Four of these hang a camera carrier under a drone's lower plate, so that rotor shake doesn't reach the lenses; 480 a year.

Heights are in mm below the plate's underside. The carrier's beam lies from 62 to 69 and has an 8 mm hole for each hanger. A hollow silicone ball sits above the beam and another below it, each with a neck of 6.8 bore in that hole. Each is 10 high when free and must be held at 8. Its outer end is 9.2 across, with a hole of 4.8 that should grip.

From above, an M3 screw comes through the plate with 6 to spare. At the bottom an M2.5 screw, 8 long, holds a washer 10 across and 0.8 thick. If a ball tears, the carrier may drop onto the washers but not off.

Carrier and sensor box weigh 0.7 kg. Full thrust pulls them down with 1.94 times their weight.

Each hanger takes 0.7 x 9.81 x 1.94 / 4 = 3.3 N. Even if that came sideways at the beam's middle, 65.5 mm down, it would be 0.22 N m, and a 7 mm post with its end tapped M3 would see about 7 MPa. Turned 6061 is ample.

The lengths do the real work. The 7 mm shank ends 54 mm below the plate, in a shoulder 8 mm above the beam. Below it a 5 mm spigot runs on for 23 mm: ball, beam, ball, 8 + 7 + 8. When the washer is screwed up against the spigot's end, both balls are squeezed to 8 mm, however hard someone tightens the screw.

5 mm is a tight fit in the balls' 4.8 mm holes, and leaves 0.9 mm all round inside their necks for movement. The shoulder is wide enough to bear on the upper ball. The M3 thread is 9 mm deep at the top, the M2.5 thread 8 mm at the bottom.

The part in CadQuery (millimetres):

```python
"""Hanger. Its shoulder lies on z = 0; the spigot runs down through two dampers and the carrier."""

import cadquery as cq

ARM_Z = 300  # arm axes above the floor
PITCH = {2: 0.4, 2.5: 0.45, 3: 0.5, 4: 0.7}
BLOCK = (11, 48, 34)
PLATE_T, PLATE_GAP = 2, BLOCK[2]
LOWER_Z = ARM_Z - PLATE_GAP / 2 - PLATE_T
POST_THREAD = 9
BOX_Z = 149
BEAM_Z = 63
BEAM_T = 7
HANGER_D = 7
DAMPER = (12, 8)
SPIGOT_D = 5
SPIGOT_LENGTH, SPIGOT_THREAD = BEAM_T + 2 * DAMPER[1], 8
HANGER_LENGTH = LOWER_Z - BOX_Z - BEAM_Z - BEAM_T - DAMPER[1]


def blind_tap(body, face, d, depth):
    """A thread of that depth, in a tap hole that runs three pitches further."""
    body = body.faces(face).workplane().hole(d, depth)
    return body.faces(face).workplane().hole(d - PITCH[d], depth + 3 * PITCH[d])


part = (
    cq.Workplane("XY")
    .circle(HANGER_D / 2)
    .extrude(HANGER_LENGTH)
    .faces(">Z")
    .edges()
    .chamfer(0.3)
    .faces("<Z")
    .workplane()
    .circle(SPIGOT_D / 2)
    .extrude(SPIGOT_LENGTH)
    .faces("<Z")
    .edges()
    .chamfer(0.3)
)
part = blind_tap(part, "<Z", 2.5, SPIGOT_THREAD)
part = blind_tap(part, ">Z", 3, POST_THREAD)

result = part
```
